A damper needs its rod. Take the piston's upper face as datum.

The piston is 10 mm thick, tapped M8 right through. The eye at the far end is tapped M8, 14 mm deep, and its face must stand 61.2 mm from the datum. Between them the rod slides through a lined 10 mm bush, a polyurethane seal and a rubber wiper. With the damper extended, the housing of these ends 23.5 mm from the datum; the rod then travels 33.4 mm inward.

It is pushed with up to 6.4 kN and pulled with 2.2 kN, at every step of the wearer. The outer end meets damp air and dust. Fitters must be able to hold the rod while they tighten the eye, without marking the running surface. Quantity: 1,500 a year.

Seal and wiper need a hard, smooth surface that doesn't rust, and the threads need strength. Heat-treated 42CrMo4, ground and hard chromed to 9.98 mm, gives both.

Each end is turned down to an M8 stud: 11 mm long for the piston, 12 mm for the eye. A relief 2 mm wide at each shoulder lets the thread run out, so that piston and eye seat squarely. The relief's 6.3 mm core is the weakest section: 2,200 / 31 = 71 MPa in pull, and 205 MPa if it took the whole push alone.

Buckling is remote. Over the 61 mm between the faces, a 10 mm steel rod bears many times 6.4 kN.

For the spanner there are two flats, 9 mm apart, on the last 4 mm below the eye. They begin at 57.2 mm; the housing's end comes to 56.9 mm, so they never reach the wiper.

CAD program (build123d, mm):

```python
"""Piston rod. z runs from the damper's lower pivot toward the eye; the brief's datum, the piston's upper face, lies at z = 93.5."""

import math
from build123d import *

SIDES = (-1, 1)
RELIEF, STUD_RELIEF = (1.4, 1.5), (1.7, 2)  # thread reliefs: how much under the diameter, and how wide
RUN = 0.02


def sin(degrees):
    return math.sin(math.radians(degrees))


def cos(degrees):
    return math.cos(math.radians(degrees))


KNEE_Z = 459
CRANK, CRANK_RISE = 30, 5  # knee axis to rod pin, and its angle above level
PIVOT_X, PIVOT_Z = 10, KNEE_Z - 178  # lower damper pivot
CRANK_X, CRANK_Z = CRANK * cos(CRANK_RISE), CRANK * sin(CRANK_RISE)
DAMPER_L = math.hypot(CRANK_X - PIVOT_X, KNEE_Z + CRANK_Z - PIVOT_Z)
ROD_D = 10
PISTON_Z, PISTON_H, STUD, STUD_L = 83.5, 10, 8, (11, 12)
ROD_FLATS = (9, 4)  # across and long: a spanner holds the rod here, where it never enters the wiper
EYE_L = 27


def outline(*corners, plane=Plane.XZ):
    """A closed sketch through corners; a third number reaches that corner by an arc of this radius."""
    with BuildSketch(plane) as sketch:
        with BuildLine():
            for a, b in zip(corners, corners[1:] + corners[:1]):
                if len(b) == 3:
                    RadiusArc(a[:2], b[:2], b[2])
                else:
                    Line(a[:2], b)
        make_face()
    return sketch.sketch


def groove(outer, root, start, width):
    """The four corners of a turned groove, from diameters."""
    return (outer / 2, start), (root / 2, start), (root / 2, start + width), (outer / 2, start + width)


def relief(d, shoulder, side, size=RELIEF):
    """The corners of a thread's relief, below (-1) or above (1) its shoulder."""
    corners = groove(d, d - size[0], min(shoulder, shoulder + side * size[1]), size[1])
    return corners[:3] if side < 0 else corners[1:]


def block(x, y, z):
    """A box between three pairs of bounds."""
    return Solid.make_box(*(abs(b - a) for a, b in (x, y, z)), Plane((min(x), min(y), min(z))))


def flats(across, z0, z1):
    add([block((-across, across), (s * across / 2, s * across), (z0, z1)) for s in SIDES], mode=Mode.SUBTRACT)


d, z0, z1 = ROD_D - RUN, PISTON_Z + PISTON_H, DAMPER_L - EYE_L
low, high, r = z0 - STUD_L[0], z1 + STUD_L[1], STUD / 2
with BuildPart() as piston_rod:
    revolve(outline((0, low), (r - 0.8, low), (r, low + 0.8), *relief(STUD, z0, -1, STUD_RELIEF), (d / 2 - 0.3, z0), (d / 2, z0 + 0.8),
                    (d / 2, z1 - 0.8), (d / 2 - 0.3, z1), *relief(STUD, z1, 1, STUD_RELIEF), (r, high - 0.8), (r - 0.8, high), (0, high)), Axis.Z)
    flats(ROD_FLATS[0], z1 - ROD_FLATS[1], z1)

result = piston_rod.part
```
